Users of a gas purifier need its pressure limit, flow direction and cartridge instructions in front of them. A label on the vessel carries these.

- Surface: a black anodised aluminium cylinder, 44 mm across, with 76 mm of straight length between its rounded foot and a flare.
- Printed area: at least 90 mm round the cylinder by 55 mm high.
- It is put on by hand after the leak test and must lie flat, so that a hand unscrewing the vessel doesn't lift it.
- Surroundings: -40 to +74 °C, workshop dirt, occasional wiping.

The print area and the straight length leave little to decide beyond the outline. I choose a 101.6 × 63.5 mm strip, which leaves a margin round the print and clears both the foot and the flare.

The cylinder is 138 mm round, so the strip wraps about 264° and stops 37 mm short of itself. With no overlap, there is no raised seam to catch a hand, and small errors in placing don't show as a crooked joint.

White self-adhesive PET film, 0.1 mm thick, bends easily to the 22 mm radius and stands wiping. It is cut on a steel-rule die. The corners have a 2 mm radius, because sharp ones peel first.

The model, in FreeCAD:

```python
"""Label. Wrapped round the barrel's axis, from +x."""

import math

import FreeCAD as App
import Part
from FreeCAD import Vector

BARREL_D = 44
LABEL_H = 63.5
LABEL_L, LABEL_T, LABEL_R = 101.6, 0.1, 2
LABEL_WRAP = math.degrees(LABEL_L / ((BARREL_D + LABEL_T) / 2))

r_in = BARREL_D / 2
r_out = r_in + LABEL_T
profile = Part.Face(Part.makePolygon([
    Vector(r_in, 0, 0),
    Vector(r_out, 0, 0),
    Vector(r_out, 0, LABEL_H),
    Vector(r_in, 0, LABEL_H),
    Vector(r_in, 0, 0),
]))
label = profile.revolve(Vector(0, 0, 0), Vector(0, 0, 1), LABEL_WRAP)

# The four corners: short edges through the thickness
corners = [e for e in label.Edges if e.Length < 2 * LABEL_T]
label = label.makeFillet(LABEL_R, corners)

result = label
Part.show(result)
```
